- Holds an upright wire-guide post on the horizontal beam of a welding tractor.
- Datum: the beam's axis, at the post's centreline.
- Beam: round, 40 mm, ground. The collar slides on from one end and must then stay fixed along and around it.
- Post: round, 14 mm, standing square to the beam with its foot on the beam's surface, 20 mm above the axis. It must come out for transport.
- Load: the wire pulls up to 20 N along the beam at 442 mm above the axis.
- Room along the beam: 30 mm to one side of the post, 20 mm to the other.
- Flux dust; hand tools only.
- Quantity: 300 a year.

The socket reaches 48 mm above the beam's axis and so grips 28 mm of post. About its middle, the wire's pull makes 20 × 0.408 = 8.2 N m. Spread over that length, the moment presses on the bore with about 4.5 MPa, which aluminium takes easily.

I mill the collar from a block of 6061, 24 mm thick along the beam. That leaves 5 mm of wall on each side of the post in the direction of the pull. Round the beam the wall is 10 mm.

One M8 set screw from below fixes the collar on the beam, and one M6 screw from the side holds the post. They are separate, so the post comes out without losing the collar's setting. A slit clamp would grip both too, but needs a saw cut and ears for a load this small.

The part in FreeCAD (millimetres):

```python
"""Post collar. The post stands in its socket on +x; one set screw holds the post, one the collar."""

import math

import FreeCAD as App
import Part
from FreeCAD import Vector

X, Y, Z = Vector(1, 0, 0), Vector(0, 1, 0), Vector(0, 0, 1)
LEAD_IN = 0.5  # chamfer at the mouth of a seat
BEAM_D = 40
POST_D = 14
POST_SOCKET = 48
POST_SCREW = 36


def outline(corners, z=0):
    """A polygon through (x, y, corner radius), at height z."""
    points = [Vector(x, y, z) for x, y, radius in corners]
    arcs = []
    for i, (x, y, radius) in enumerate(corners):
        corner = points[i]
        back = (points[i - 1] - corner).normalize()
        ahead = (points[(i + 1) % len(points)] - corner).normalize()
        half = back.getAngle(ahead) / 2
        inward = (back + ahead).normalize()
        setback = radius / math.tan(half)
        start = corner + back * setback
        middle = corner + inward * (radius / math.sin(half) - radius)
        end = corner + ahead * setback
        arcs.append((start, middle, end))

    edges = []
    for i, (start, middle, end) in enumerate(arcs):
        edges.append(Part.LineSegment(arcs[i - 1][2], start).toShape())
        edges.append(Part.Arc(start, middle, end).toShape())
    return Part.Face(Part.Wire(edges))


def hole(part, at, along, d, depth):
    return part.cut(Part.makeCylinder(d / 2, depth, at, along))


def bored(part, at, along, d, depth, both=False, lead=LEAD_IN):
    """A seat with a lead-in at its mouth, or at both ends."""
    part = hole(part, at, along, d, depth)
    for mouth, way in [(at, along), (at + along * depth, along * -1)][:1 + both]:
        part = part.cut(Part.makeCone(d / 2 + lead, d / 2, lead, mouth, way))
    return part


side = [(-30, 30, 29), (21, 30, 10), (26, 17, 7.5), (POST_SOCKET, 17, 3)]
part = outline(side + [(x, -y, r) for x, y, r in side[::-1]], -12).extrude(Z * 24)
part = bored(part, Vector(0, 0, -12), Z, BEAM_D, 24, both=True)
part = bored(part, Vector(POST_SOCKET, 0, 0), X * -1, POST_D, POST_SOCKET)
part = hole(part, Vector(0, 0, 0), X * -1, 8, 30)
part = hole(part, Vector(POST_SCREW, 0, 0), Y * -1, 6, 17)

result = part
Part.show(result)
```
